Under vacuum a wet 47 mm membrane would burst without support. This part lies beneath it and lets the filtrate through.

It drops into a conical recess in the funnel's base: 40 mm across at the level of the membrane's seat, 38 mm at a ledge 4.7 mm lower. The ledge has a 35 mm opening, and the membrane filters over the same 35 mm.

The load is 91 kPa over that area, 87 N, spread evenly. The part must never stand above the seat, or the cup won't seal. If someone puts it in upside down, that should be obvious. It is lifted out with forceps and autoclaved at 121 °C. Yearly need: 3,000.

I mould it in medical PP as a shallow cone, 39.5 mm at the top and 37.5 mm at the foot. At 4.5 mm high it lies 0.2 mm below the seat. Upside down its wide end jams in the recess and it stands about 3 mm proud.

Two sets of openings cross, so a plain two-part mould makes them. From above, 15 slits of 1 mm at 2.2 mm pitch leave narrow bars that hold the membrane flat. Forceps can pinch one. From below, seven channels of 2.4 mm at 4.6 mm pitch collect the water. Both sets have draft.

The ribs between the channels carry the load. They are about 2.2 mm wide and 3 mm high, over 35 mm. Taken alone and resting at its ends, a rib sees 64 N mm / 3.3 mm³, about 19 MPa. That is close enough to PP's yield that sag under full vacuum must be tested.

CAD program (FreeCAD, mm):

```python
"""Screen."""

import math
import FreeCAD as App
import Part
from FreeCAD import Vector

DRAFT = 1
OPEN_D = 35
SCREEN_D, SCREEN_FOOT = 39.5, 37.5  # a cone in a cone: upside down it stands 3 proud and holds the cup off
SCREEN_H = 4.5
BAR_H = 1.5
SLIT_W, SLIT_PITCH, SLITS, CHANNEL_W, CHANNEL_PITCH, CHANNELS = 1, 2.2, 15, 2.4, 4.6, 7
UPRIGHT = App.Rotation()
CROSSED_DOWN = App.Rotation(Vector(1, 0, 0), 180) * App.Rotation(Vector(0, 0, 1), 90)


def lean(height):
    """What the draft takes over a height."""
    return height * math.tan(math.radians(DRAFT))


def trapezoid_bar(x, w, height):
    """A bar along y, w wide at its top and narrower by the draft at its foot."""
    foot, top = w / 2 - lean(height), w / 2
    points = [
        Vector(x - foot, -OPEN_D, 0),
        Vector(x + foot, -OPEN_D, 0),
        Vector(x + top, -OPEN_D, height),
        Vector(x - top, -OPEN_D, height),
    ]
    profile = Part.Face(Part.makePolygon(points + points[:1]))
    return profile.extrude(Vector(0, 2 * OPEN_D, 0))


def screen_openings():
    """Fine slits from above, and the wide channels that cross them from below; both narrow toward the level at which they meet."""
    rooms, level = [], SCREEN_H - BAR_H
    for height, w, pitch, count, turn in (
        (BAR_H, SLIT_W, SLIT_PITCH, SLITS, UPRIGHT),
        (level, CHANNEL_W, CHANNEL_PITCH, CHANNELS, CROSSED_DOWN),
    ):
        bars = [trapezoid_bar((i - (count - 1) / 2) * pitch, w, height) for i in range(count)]
        cone = Part.makeCone(OPEN_D / 2 - lean(height), OPEN_D / 2, height)
        room = Part.makeCompound(bars).common(cone)
        room.Placement = App.Placement(Vector(0, 0, level), turn)
        rooms.append(room)
    return rooms


screen = Part.makeCone(SCREEN_FOOT / 2, SCREEN_D / 2, SCREEN_H)
screen = screen.cut(screen_openings()).removeSplitter()

result = screen
Part.show(result)
```
